The lower housing of a robotic mower's rear half carries both wheel drives, the battery and the joint to the front half. Datum: rear axle x = 0 (rearward positive), centreline y = 0, ground z = 0.

- Wheel drives: axis z 145, flange faces y ±151.4, bodies 42 mm, O-rings 41 × 2, four M4 screws on a 56 mm circle; 15 Nm each.
- Joint housing: seat x −66.4, axis z 156, 43 mm tube through the wall, O-ring 42 × 2, M5 screws at y ±32, z 140 and 172; 29 Nm tipping.
- Cover: gasketed rim at z 186, ten 4.2 mm screws.
- Battery 60 × 140 × 72 mm, centred at x 117, strapped down from x 108, y ±86, z 134.
- Undersides at z 106: circuit board, x 6 to 82, y ±105, screws at x 28 and 77, y ±100, and at x 50, y 0; radio, screws at x −42, y 54 and 126.
- Rear wall: 22 mm key switch, 20.4 mm across its flats, at y −112, z 150; 6 mm vent at y 12, z 143; small cover screwed at y ±32, z 143, to seats at x 164.2.
- Foot guard under the floor, z 95: screws at x −16, y ±40 and ±118.
- Wheels begin at y ±164.
- IP45, outdoors; 3,000 a year.

The tub must seal, stand sunlight and hold many seats in place. One ASA injection moulding does this, and 3,000 a year pays for slides on all four sides. Walls are 2.8 mm with 1° of draft.

A drafted wall is no seat for a flange, so collars stand out to y ±151.4 for the drives and a flat pad for the joint stands 0.4 mm out at the rim and 1.4 mm at its foot. Each has a recess for its O-ring. The drives' screws go into brass inserts: 15 Nm on a 28 mm radius puts about 134 N across each of four.

The joint's 29 Nm would flex a plain front wall. Four upright ribs stiffen it from inside, and the rim flange widens to 16 mm there. Ribs on the floor box in the battery with 0.5 mm a side, and two posts take its strap. Over 140 mm the moulding scatters by some ±0.3 mm, and the pack by about as much, so together they can take up 0.6 mm. Ribs at 0.1 mm a side would be 0.4 mm short of that, and a battery could jam; 0.5 mm a side leaves 0.4 mm free at worst, and the strap holds the pack down. The rim's groove holds the gasket inside the line of screws. Screw holes from below end blind in bosses, so they cannot leak.

The model, in CadQuery:

```python
"""Rear tub."""

import math
import cadquery as cq

SIDES = (-1, 1)  # left, right
WALL = 2.8
DRAFT, PIN_DRAFT = 1, 0.55
PILOT = 3.5
BOSS = 8.6
SMALL_PILOT = 2.4
SMALL_BOSS = 6
INSERT_M4 = (5, 8)
REAR_R = 145
PIVOT_Z = 156


def mirrored(half):
    """A whole plan from its half at +y, which runs from front to rear."""
    return [(x, -y, r) for x, y, r in half] + half[::-1]


def paired(points):
    return [(x, side * y) for x, y in points for side in SIDES]


def polar(radius, count, start=0):
    turns = [math.radians(start + 360 * k / count) for k in range(count)]
    return [(radius * math.cos(t), radius * math.sin(t)) for t in turns]


FLANGE, GASKET_GAP, EAR_SEAT = 4, 1.2, 1
GASKET_IN = -1.3
GASKET_OUT = 2.7
GASKET_GROOVE = 0.8
SEAL_DEPTH = 1.6
SEAL_ROOM = 5.4
PAD = 0.4  # a flat seat stands this far out of a drafted wall's rim
HOUSING_D = 43
HOUSING_SCREWS = [(y, PIVOT_Z + z) for y in (-32, 32) for z in (-16, 16)]
REAR_RIM, REAR_FLOOR, REAR_FRONT, REAR_HALF, REAR_BACK, REAR_TAIL = 186, 95, -66, 143, 131, 154
REAR_PLAN = mirrored([(REAR_FRONT, REAR_HALF, 12), (REAR_BACK, REAR_HALF, 12), (REAR_BACK, 86, 7), (REAR_TAIL, 79, 10)][::1])
REAR_PLAN = REAR_PLAN
REAR_EARS = paired([(REAR_FRONT - 8.5, 88), (-48, REAR_HALF + 8.5), (52, REAR_HALF + 8.5), (139.5, 126), (141, 92)])
DRIVE_Y, DRIVE_D, DRIVE_SCREWS = REAR_HALF + 8.4, 42, polar(28, 4, 45)
BATTERY_X = 117
BATTERY = (60, 140, 72)
STRAP_X = 108
STRAP_Z = 134
STRAP_SCREW = 86
MAIN_BOARD_Z = 106
MAIN_BOARD_SCREWS = paired([(28, 100), (77, 100)]) + [(50, 0)]
RADIO_SCREWS = [(-42, 54), (-42, 126)]
KEY_SPOT, KEY_D, KEY_FLATS = (-112, 150), 22, 20.4
RAKE_SCREWS = paired([(-16, 40), (-16, 118)])
TAIL_SEAT = 167
TAIL_SCREWS, VENT, VENT_D = [(y, 143) for y in (-32, 32)], (12, 143), 6


def rect(u0, u1, v0, v1, r=0):
    return [(u0, v0, r), (u1, v0, r), (u1, v1, r), (u0, v1, r)]


def grown(points, grow):
    """Counterclockwise corners (u, v, radius), offset outward."""
    spots = [cq.Vector(u, v, 0) for u, v, _ in points]
    corners = []
    for k, (_, _, radius) in enumerate(points):
        a = (spots[k] - spots[k - 1]).normalized()
        b = (spots[(k + 1) % len(spots)] - spots[k]).normalized()
        tip = spots[k] + (a + b).cross(cq.Vector(0, 0, 1)) * (grow / (1 + a.dot(b)))
        corners.append((tip.x, tip.y, radius + grow * math.copysign(1, a.cross(b).z) if radius else 0))
    return corners


def rounded(corners):
    """Each corner as one point, or as the start, middle and end of its arc."""
    spots = [cq.Vector(u, v, 0) for u, v, _ in corners]
    for k, (tip, (_, _, radius)) in enumerate(zip(spots, corners)):
        a, b = (tip - spots[k - 1]).normalized(), (spots[(k + 1) % len(spots)] - tip).normalized()
        half = math.acos(max(-1, min(a.dot(b), 1))) / 2
        reach = radius * math.tan(half)
        yield [tip - a * reach, tip + (b - a).normalized() * (radius / math.cos(half) - radius), tip + b * reach] if radius else [tip]


def outline(points, at=0, grow=0, plane="XY"):
    """A closed wire through corners, at a height over the plane and offset outward by grow."""
    wire = cq.Workplane(plane).workplane(offset=at)
    for k, corner in enumerate(rounded(grown(points, grow))):
        first = corner[0]
        wire = wire.lineTo(first.x, first.y) if k else wire.moveTo(first.x, first.y)
        if len(corner) == 3:
            wire = wire.threePointArc(corner[1], corner[2])
    return wire.close()


def drafted(points, start, end, draft=DRAFT, grow=0, plane="XY"):
    """An outline drawn from one height to another, narrowing on the way."""
    return outline(points, start, grow, plane).extrude(end - start, taper=draft)


def pegs(spots, d, start, end, draft=0, plane="XY"):
    """Round bosses or core pins that are d across at start, and narrow toward end."""
    length, way = abs(end - start), cq.Vector(0, 0, end - start)
    if draft:
        peg = cq.Solid.makeCone(d / 2, d / 2 - length * math.tan(math.radians(draft)), length, dir=way)
    else:
        peg = cq.Solid.makeCylinder(d / 2, length, dir=way)
    return cq.Workplane(plane).workplane(offset=start).pushPoints(spots).eachpoint(lambda spot: peg.moved(spot), True)


def cored(spots, d, mouth, floor, plane="XY"):
    """Moulded holes that are d across at their mouths."""
    return pegs(spots, d, mouth, floor, PIN_DRAFT, plane)


def lead_ins(spots, d, mouth, floor, size=0.6, plane="XY"):
    """The chamfers at the mouths of holes."""
    return pegs(spots, d + 2 * size, mouth, mouth + math.copysign(size + 0.2, floor - mouth), 45, plane)


def gasket_groove(plan, rim):
    floor = rim - GASKET_GROOVE
    return drafted(plan, floor, rim, 0, GASKET_OUT + 0.2).cut(drafted(plan, floor, rim, 0, GASKET_IN - 0.2))


def key_hole(end):
    """The key switch's hole, whose flats keep it from turning."""
    (y, _), half = KEY_SPOT, KEY_FLATS / 2 + 0.15
    flats = drafted(rect(REAR_BACK - 6, end, y - half, y + half), REAR_FLOOR, REAR_RIM, 0)
    return pegs([KEY_SPOT], KEY_D + 0.3, REAR_BACK - 6, end, plane="YZ").intersect(flats)


floor = REAR_FLOOR + WALL
strap, drive = paired([(STRAP_X, STRAP_SCREW)]), [(x, REAR_R + z) for x, z in DRIVE_SCREWS]

tub = drafted(REAR_PLAN, REAR_RIM, REAR_FLOOR).faces("<Z").edges().fillet(4.5)
# the flange has an ear at each screw; it is wide along the front, where it carries the moment of the body joint
tub = (
    tub.union(drafted(REAR_PLAN, REAR_RIM, REAR_RIM - WALL, 2, FLANGE))
    .union(pegs(REAR_EARS, 14, REAR_RIM, REAR_RIM - WALL, 2))
    .union(drafted(rect(REAR_FRONT - 16, REAR_FRONT + 2, -134, 134, 8), REAR_RIM, REAR_RIM - WALL, 2))
)
# screw bosses that hang under the ears, and stand up to locate the lid and limit the gasket's squeeze
tub = tub.union(pegs(REAR_EARS, BOSS, REAR_RIM, REAR_RIM - 13, 1))
tub = tub.union(pegs(REAR_EARS, BOSS, REAR_RIM, REAR_RIM + GASKET_GAP + EAR_SEAT, 1))

# collars for the gearmotors, a flat seat for the pivot housing, and bosses for the tail cover
for side in SIDES:
    start, end = side * (REAR_HALF - 3), side * DRIVE_Y
    tub = tub.union(pegs([(0, REAR_R)], DRIVE_D + 9.4, start, end, 1, "XZ"))
    tub = tub.union(pegs(drive, 2 * INSERT_M4[0] + 0.4, start, end, 1, "XZ"))
seat = [(-44, PIVOT_Z - 28, 8), (44, PIVOT_Z - 28, 8), (44, REAR_RIM - 1, 0), (-44, REAR_RIM - 1, 0)]
tub = tub.union(drafted(seat, REAR_FRONT + 2, REAR_FRONT - PAD, 0, plane="YZ"))
tub = tub.union(pegs(TAIL_SCREWS, BOSS, REAR_TAIL - 2, TAIL_SEAT - WALL, 1, "YZ"))

tub = tub.cut(drafted(REAR_PLAN, REAR_RIM, floor, grow=-WALL).faces("<Z").edges().fillet(2))
tub = tub.cut(cored(TAIL_SCREWS, PILOT, TAIL_SEAT - WALL, REAR_TAIL - 1, "YZ"))
tub = tub.cut(pegs([VENT], VENT_D, REAR_TAIL - 5, REAR_TAIL, plane="YZ")).cut(key_hole(REAR_BACK))
for side in SIDES:
    start, end, seal = side * (REAR_HALF - 8), side * DRIVE_Y, side * (DRIVE_Y - SEAL_DEPTH)
    tub = (
        tub.cut(cored([(0, REAR_R)], DRIVE_D + 0.6, end, start, "XZ"))
        .cut(lead_ins([(0, REAR_R)], DRIVE_D + 0.6, seal, start, 0.4, "XZ"))
        .cut(pegs([(0, REAR_R)], DRIVE_D + SEAL_ROOM, seal, end, plane="XZ"))
        .cut(pegs(drive, INSERT_M4[0], end, end - side * (INSERT_M4[1] + 1), plane="XZ"))
    )
start, end = REAR_FRONT + 8, REAR_FRONT - PAD
tub = (
    tub.cut(pegs([(0, PIVOT_Z)], HOUSING_D + SEAL_ROOM, end + SEAL_DEPTH, end, plane="YZ"))
    .cut(pegs([(0, PIVOT_Z)], HOUSING_D + 0.4, start, end, plane="YZ"))
    .cut(pegs(HOUSING_SCREWS, 5.5, start, end, plane="YZ"))
)

# battery bay, stiffening ribs and bosses
half_x, half_y = BATTERY[0] / 2 + 0.5, BATTERY[1] / 2 + 0.5  # room for the scatter of the moulding and the pack
tub = tub.union(drafted(rect(BATTERY_X - half_x - 2, BATTERY_X - half_x, -60, 60), floor, floor + 7.5, 0.6))
for y in (-52, 0, 52):
    tub = tub.union(drafted(rect(BATTERY_X + half_x, REAR_TAIL - 2.4, y - 1, y + 1), floor, floor + 16, 0.6))
for side in SIDES:
    near, far = sorted((side * half_y, side * (half_y + 2)))
    tub = tub.union(drafted(rect(BATTERY_X - 24, BATTERY_X + 22, near, far), floor, floor + 16, 0.6))
for x in (-16, -4):
    tub = tub.union(drafted(rect(x - 1, x + 1, -134, 134), floor, floor + 5))
for side in SIDES:
    near, far = sorted((side * 131, side * 140.8))
    for x in (-46, 52, 104):
        tub = tub.union(drafted(rect(x - 1.2, x + 1.2, near, far), floor, floor + 55, PIN_DRAFT))
    for y, depth in ((43, 19), (76, 6.5)):
        rib = rect(REAR_FRONT + 1.9, REAR_FRONT + depth, side * y - 1.5, side * y + 1.5)
        tub = tub.union(drafted(rib, floor, REAR_RIM - 2, PIN_DRAFT))
tub = tub.union(pegs(strap, BOSS + 0.8, floor, STRAP_Z, 0.7))
tub = tub.union(pegs(MAIN_BOARD_SCREWS + RADIO_SCREWS, SMALL_BOSS + 0.3, floor, MAIN_BOARD_Z, 1))
tub = tub.cut(cored(strap, PILOT, STRAP_Z, STRAP_Z - 13)).cut(cored(strap, 5.5, REAR_FLOOR, STRAP_Z - 16))
tub = tub.cut(cored(MAIN_BOARD_SCREWS + RADIO_SCREWS, SMALL_PILOT, MAIN_BOARD_Z, floor - 0.5))
tub = tub.union(pegs(RAKE_SCREWS, BOSS, floor, floor + 10.5, 1))
tub = tub.cut(cored(RAKE_SCREWS, PILOT, REAR_FLOOR, floor + 8.5))
tub = tub.cut(gasket_groove(REAR_PLAN, REAR_RIM)).cut(cored(REAR_EARS, PILOT, REAR_RIM + 3, REAR_RIM - 13))

result = tub
```
